A wheeled inspection robot carries a power converter under each end of its deck. The rear carrier also holds the charging contacts. 200 a year.

Datum: deck underside, centre line (y = 0), and the outer plane P of the contact block's mounting; x is positive outward.
- Deck threads, M5: (-139, ±94), (-13, ±94), (10, ±72).
- Contact block on P: M4 threads at y ±26, 13 and 33 mm below the deck; its lead passes at y 0, 23 mm below, in a 16 mm hole.
- A 16 mm panel socket at y -58, 17 mm below. The front carrier takes a sensor housing and a switch on the same pattern.
- A dock pushes the block inward with 505 N, 23 mm below the deck.
- Converter: 96 (x) x 116 x 32 mm, 0.52 kg, centred at x -77, M4 threads underneath on 72 x 100 mm. It is potted (IP67) and cools through its underside.
- Steered wheels turn about x -45, y ±180. Down to 69 mm below the deck they sweep to 86 mm from the centre line; in the top 25 mm only to 94 mm, and in the top 3 mm only to 128 mm.
- The battery bay's end wall stands at x -155.
- Spray and dust from the floor.

The dock's push sets the shape. I fold the bay from 2 mm 5052 sheet, laser cut: a floor 69 mm below the deck, two sides with outward flanges, and one end wall on P. At 200 a year this needs no tooling, and powder coat deals with the spray.

A wall held only at the floor would bend under 505 N x 46 mm. Over 158 mm of width that is about 220 MPa, above the sheet's yield of about 160. So two 41 mm wide tabs at the top of the wall turn outward and screw to the deck. With both edges held, I estimate about 70 MPa in the wall. The tabs' corners will be higher and need a test.

The sides stand 168 mm apart, 2 mm clear of the wheels' sweep on each side. The deck screws' cap heads hang 7 mm below the deck, and the nearest clears the round sweep by 1.5 mm. The inner end stays open, 1 mm short of the battery bay; the converter itself is sealed. A 56 x 96 mm window in the floor bares the converter's underside to the air.

The part in build123d (millimetres):

```python
"""End bay. X = 0 lies 77 mm inside P, and Z = 0 on the floor's underside, 69 mm below the deck."""

from build123d import *

CLEAR = {2: 2.4, 3: 3.4, 4: 4.5, 5: 5.5, 6: 6.6, 8: 9}  # ISO 273 medium


def grid(xs, ys):
    return [(x, y) for x in xs for y in ys]


def both(v):
    return -v, v


SHEET_T, SHEET_R, RELIEF = 2, 2, 1  # bays: thickness, inner bend radius, gap at the corners
END_BAY_L = 154
END_BAY_W = 168
END_BAY_H = 69
END_BAY_FLANGE = 17
END_BAY_SCREWS = grid((-62, 64), both(END_BAY_W / 2 + 10))
END_TAB_Y, END_TAB_SCREWS = 38, grid((END_BAY_L / 2 + 10,), both(72))  # two tabs tie the end wall to the deck
BOX_SCREWS, END_BAY_WINDOW = grid(both(36), both(50)), (56, 96)  # a converter on each end bay's floor, which it cools through
NOSE_SCREWS = grid(both(26), (36, 56))  # across, and over the bay's floor
KEY_AT, SWITCH_HOLE, NOSE_CABLE_AT = (-58, 52), 16.2, (0, 46)
PLANES = {"z": Plane.XY, "y": Plane.XZ, "x": Plane.YZ}  # spots are (x, y), (x, z) and (y, z)
WAYS = {"x": Vector(1, 0, 0), "y": Vector(0, 1, 0), "z": Vector(0, 0, 1)}


def polygon(points, r=0):
    with BuildSketch(mode=Mode.PRIVATE) as sketch:
        with BuildLine():
            FilletPolyline(*points, radius=r, close=True) if r else Polyline(*points, close=True)
        make_face()
    return sketch.sketch


def rect(x0, y0, x1, y1, r=0):
    return polygon([(x0, y0), (x1, y0), (x1, y1), (x0, y1)], r)


def plate(w, h, r=0):
    return rect(-w / 2, -h / 2, w / 2, h / 2, r)


def discs(spots, d):
    with BuildSketch(mode=Mode.PRIVATE) as sketch:
        with Locations(*spots):
            Circle(d / 2)
    return sketch.sketch


def laid(shape, level, axis="z"):
    return Pos(WAYS[axis] * level) * (PLANES[axis].location * shape)


def pad(shape, a, b, axis="z", mode=Mode.ADD):
    """Extrudes a sketch from level a to level b."""
    return extrude(laid(shape, a, axis), amount=b - a, dir=WAYS[axis], mode=mode)


def pocket(shape, a, b, axis="z"):
    pad(shape, a, b, axis, Mode.SUBTRACT)


def bore(spots, d, a, b, axis="z"):
    pocket(discs(spots, d), a, b, axis)


def bent(points):
    """The section of a sheet whose middle runs through the points."""
    with BuildSketch(mode=Mode.PRIVATE) as section:
        with BuildLine():
            middle = FilletPolyline(*points, radius=SHEET_R + SHEET_T / 2, mode=Mode.PRIVATE).wire()
            faces = [middle.offset_2d(SHEET_T / 2, side=side, closed=False) for side in (Side.LEFT, Side.RIGHT)]
            add(faces)
            for end in (middle @ 0, middle @ 1):
                Line(*[face.vertices().sort_by_distance(end)[0] for face in faces])
        make_face()
    return section.sketch


def tray(length, width, height, flange, ends):
    """Sheet folded to a floor on z = 0, two sides with flanges turned outward, and end walls at the given signs of x."""
    t, bend = SHEET_T, SHEET_R + SHEET_T
    side = [(width / 2 + flange, height - t / 2), (width / 2 - t / 2, height - t / 2), (width / 2 - t / 2, t / 2)]
    x0, x1 = (sign * (length / 2 - bend - RELIEF if sign in ends else length / 2) for sign in (-1, 1))
    pad(bent([*side, *[(-y, z) for y, z in reversed(side)]]), x0, x1, "x")
    for sign in ends:
        wall = [(0, t / 2), (sign * (length / 2 - t / 2), t / 2), (sign * (length / 2 - t / 2), height - RELIEF)]
        pad(bent(wall), *both(width / 2 - bend - RELIEF), "y")


face, bend, middle = END_BAY_L / 2, SHEET_R + SHEET_T, SHEET_T / 2
root = END_BAY_H - bend - 2 * RELIEF
tab = bent([(face - middle, root), (face - middle, END_BAY_H - middle), (face + END_BAY_FLANGE, END_BAY_H - middle)])
with BuildPart() as bay:
    tray(END_BAY_L, END_BAY_W, END_BAY_H, END_BAY_FLANGE, (1,))
    for side in (-1, 1):
        pocket(rect(face - SHEET_T, root, face, END_BAY_H), side * (END_TAB_Y - SHEET_T), side * END_BAY_W / 2, "y")
        pad(tab, side * END_TAB_Y, side * (END_BAY_W / 2 - bend - RELIEF), "y")
    bore(END_BAY_SCREWS + END_TAB_SCREWS, CLEAR[5], END_BAY_H - SHEET_T, END_BAY_H)
    bore(BOX_SCREWS, CLEAR[4], 0, SHEET_T)
    pocket(plate(*END_BAY_WINDOW, 8), 0, SHEET_T)
    bore(NOSE_SCREWS, CLEAR[4], face - SHEET_T, face, "x")
    bore([KEY_AT, NOSE_CABLE_AT], SWITCH_HOLE, face - SHEET_T, face, "x")

result = bay.part
```
